Until the customer fits the load, the threaded end of a cylinder rod needs a cover against knocks and dirt, one for each of 5,000 cylinders a year. From a flat shoulder 12.06 mm in diameter, cut to 11.1 mm across by two spanner flats, the stud has a 6.4 mm neck for 2 mm, then a 5/16-24 thread of 7.9 mm outside diameter up to 12.7 mm, with a 0.8 mm chamfer at the tip. It should push on and pull off by hand without turning, and stay on in transit.

Pushing on without turning calls for a sleeve that stretches, so this is an injection-moulded TPE cap with a smooth bore. The bore narrows from 7.7 mm at the mouth to 7.4 mm at its 14 mm depth. On the 7.9 mm thread it is therefore between 0.2 and 0.5 mm tight, with the lightest grip where the stud enters.

The stud ends 1.3 mm short of the bore's end, so the mouth can reach the shoulder and cover the whole thread. Beyond that, 1.7 mm of soft material takes a knock on the tip.

Outside, the sleeve grows from 10.4 to 11 mm over 10.2 mm and closes in a round nose. The mould parts at this widest line, and both outer surfaces draw away from it. The bore widens toward its mouth, so the core pulls out freely. The 10.4 mm mouth stays inside the shoulder, even across the rod's 11.1 mm flats.

CAD program (CadQuery, mm):

```python
"""Protector. The mouth lies on z = 0; the tapered bore grips the thread."""

import math
import cadquery as cq

STUD_D = 7.9
SLEEVE_D, SLEEVE_L, NOSE_D = 10.4, 10.2, 11
SLEEVE_MOUTH, SLEEVE_BORE = STUD_D - 0.2, STUD_D - 0.5      # stretches over the thread
SLEEVE_DEPTH, SLEEVE_ROUND = 14, 2.6

bore = (
    cq.Workplane("XZ")
    .polyline([(0, 0), (SLEEVE_MOUTH / 2, 0), (SLEEVE_BORE / 2, SLEEVE_DEPTH), (0, SLEEVE_DEPTH)])
    .close()
    .revolve(360, (0, 0), (0, 1))
    .faces(">Z").edges().fillet(SLEEVE_ROUND)
)

nose_mid = NOSE_D / 2 * math.sqrt(0.5)
protector = (
    cq.Workplane("XZ")
    .lineTo(SLEEVE_D / 2, 0)
    .lineTo(NOSE_D / 2, SLEEVE_L)
    .threePointArc((nose_mid, SLEEVE_L + nose_mid), (0, SLEEVE_L + NOSE_D / 2))
    .close()
    .revolve(360, (0, 0), (0, 1))
    .cut(bore)
)

result = protector
```
